- Quietens the exhaust of a vacuum ejector inside a gripper bar; people work beside it, and the whole bar may reach 80 dB(A) at 1 m.
- It sits in an aluminium duct, 18 x 22 mm with 4 mm corners, and is pushed in from the open end. The duct runs on for more than 500 mm.
- An end cap then covers the duct. Its outlet is 13 x 17 mm, in line with the duct's middle.
- Flow: up to 465 NL/min, with little back pressure, since that weakens the vacuum.
- No tools or fixings inside the duct; it must come out for replacement.
- 1,200 a year.

A plug of foam would choke the flow, so this is a sleeve that lines the duct and leaves its middle open.

- Open-cell foam profile is cut to 120 mm lengths; a saw cut is all the shaping it needs.
- The wall is 3.1 mm thick. Nothing backs it from inside, so the duct pushes it inward rather than thinner, which leaves a passage of about 11.8 x 15.8 mm, 1.2 mm less each way than the outlet. At full flow the air moves at about 0.00775 m³/s / 185 mm² = 42 m/s.
- Outside it is 0.6 mm oversize on each side, 19.2 x 23.2 mm, so it grips the duct without glue and pulls out by hand.
- The cap's smaller outlet stops it from being blown out.
- Noise and back pressure are to be tested. If 120 mm is too short, the duct has room for more.

The model, in CadQuery:

```python
"""Silencer."""

import cadquery as cq

RETURN_WIDTH, RETURN_HEIGHT, RETURN_R = 18, 22, 4
SILENCER_LENGTH, SILENCER_WALL, SILENCER_SQUEEZE = 120, 2.5, 0.6


def silencer_section():
    section = cq.Sketch()
    for grow, mode in ((SILENCER_SQUEEZE, "a"), (-SILENCER_WALL, "s")):
        outline = (
            cq.Sketch()
            .rect(RETURN_WIDTH + 2 * grow, RETURN_HEIGHT + 2 * grow)
            .vertices()
            .fillet(RETURN_R + grow)
            .reset()
        )
        section = section.face(outline, mode=mode)
    return section


silencer = cq.Workplane("YZ").placeSketch(silencer_section()).extrude(SILENCER_LENGTH)

result = silencer
```
